A robot tool changer is located by two pins, 270 mm apart. A round one fixes position; this one fixes rotation only and must give a little along the line between them.

Datum is the coupling face. Outward, it enters a hardened 20 H7 bush in a tool 60 mm deep, which arrives up to 3 mm off centre. Inward, the aluminium plate has a 20 H7 seat with its floor at -36. From there a 9 mm hole runs 10 mm on to a hollow in the back. A 3 mm dowel stands 6 mm out of the floor, 7.5 from the centre, square to the line between the pins.

Working torque puts 37 kN across that line, close to the coupling face. The pin must be replaceable, and can be fastened only from behind. 120 a year, in dust and oil mist.

With 37 kN beside the coupling face, the seat matters most. The full 19.98 mm diameter therefore runs 36 mm into the plate and stands on the floor; the peak pressure is about 240 MPa, under 60 % of what 7075 plate this thick yields at.

The pin is turned from 16MnCr5, milled, case hardened and ground. It locates over only the first 7 mm. Above that it is 19.5, then tapers to 12 mm at a height of 52, which catches a tool 3 mm off centre.

Four flats, 8.5 mm from the axis, relieve the sides that face along the line and leave two lands about 9.5 mm wide. The load on them is 37 kN / (9.5 × 7) = 560 MPa. Such wide lands give only some 0.02 mm each way, so the bushes must be well spaced.

A 3.1 mm notch in the foot finds the dowel and sets the lands square. An M8 thread takes a screw through the 9 mm hole.

The model, in build123d:

```python
"""Diamond pin."""

from build123d import *

PITCH = {3: 0.5, 4: 0.7, 5: 0.8, 6: 1, 8: 1.25, 12: 1.25, 16: 2}
LEAD = 0.5  # lead-in chamfer of seats and spigots
PIN_D, PIN_BASE_H, PIN_BODY_D, PIN_BODY_H, PIN_TIP_D, PIN_H, PIN_TIP_R = 20, 7, 19.5, 21, 12, 52, 1.5
DIAMOND_FLAT, DIAMOND_ANGLES, DIAMOND_ROOT = 8.5, (30, 150, 210, 330), 1
PIN_SHANK_L, PIN_PLAY, PIN_LEAD = 36, 0.02, 1.5  # the full diameter runs on into a 20 H7 seat and stands on its floor
PIN_SCREW_M = 8
PIN_THREAD = 12
KEY_NOTCH_W = 3.1
KEY_NOTCH_END = 7.3
KEY_NOTCH_DEPTH = 6.5
DOWN = (Align.CENTER, Align.CENTER, Align.MAX)
FLIP = Rot(180, 0, 0)


def half_section(*corners):
    """The half section of a turned piece, from corners (diameter, z) or (diameter, z, radius)."""
    with BuildSketch(Plane.XZ) as section:
        Polygon(*[(c[0] / 2, c[1]) for c in corners], align=None)
        for d, z, radius in (c for c in corners if len(c) == 3):
            fillet(section.vertices().sort_by_distance((d / 2, z))[0], radius)
    return section.sketch


def hole(d, depth, lead=0):
    Cylinder(d / 2, depth, align=DOWN, mode=Mode.SUBTRACT)
    if lead:
        Cone(d / 2, d / 2 + lead, lead, align=DOWN, mode=Mode.SUBTRACT)


def tapped(m, depth):
    hole(m, depth)
    hole(core(m), depth + 3 * PITCH[m])


def core(m):
    return round(m - PITCH[m] + 0.01, 1)


def make_round_pin():
    d = PIN_D - PIN_PLAY
    with BuildPart() as pin:
        revolve(half_section(
            (0, PIN_H), (PIN_TIP_D, PIN_H, PIN_TIP_R), (PIN_BODY_D, PIN_BODY_H), (PIN_BODY_D, PIN_BASE_H + LEAD), (d, PIN_BASE_H),
            (d, -PIN_SHANK_L + PIN_LEAD), (d - 2 * PIN_LEAD, -PIN_SHANK_L), (0, -PIN_SHANK_L)), Axis.Z)
        with Locations(Pos(0, 0, -PIN_SHANK_L) * FLIP):
            tapped(PIN_SCREW_M, PIN_THREAD)
    return pin.part


with BuildPart() as pin:
    add(make_round_pin())
    with BuildSketch(*[Plane(Rot(Z=a) * Pos(DIAMOND_FLAT, 0, 0) * Rot(90, 0, 0)) for a in DIAMOND_ANGLES]):  # relieved toward the round pin
        RectangleRounded(PIN_D, PIN_H, DIAMOND_ROOT, align=Align.MIN)
    extrude(amount=PIN_D / 2, both=True, mode=Mode.SUBTRACT)
    with BuildSketch(Plane.XY.offset(-PIN_SHANK_L)):  # the notch that finds the dowel
        SlotCenterPoint((0, PIN_D / 2), (0, KEY_NOTCH_END), KEY_NOTCH_W)
    extrude(amount=KEY_NOTCH_DEPTH, mode=Mode.SUBTRACT)

result = pin.part
```
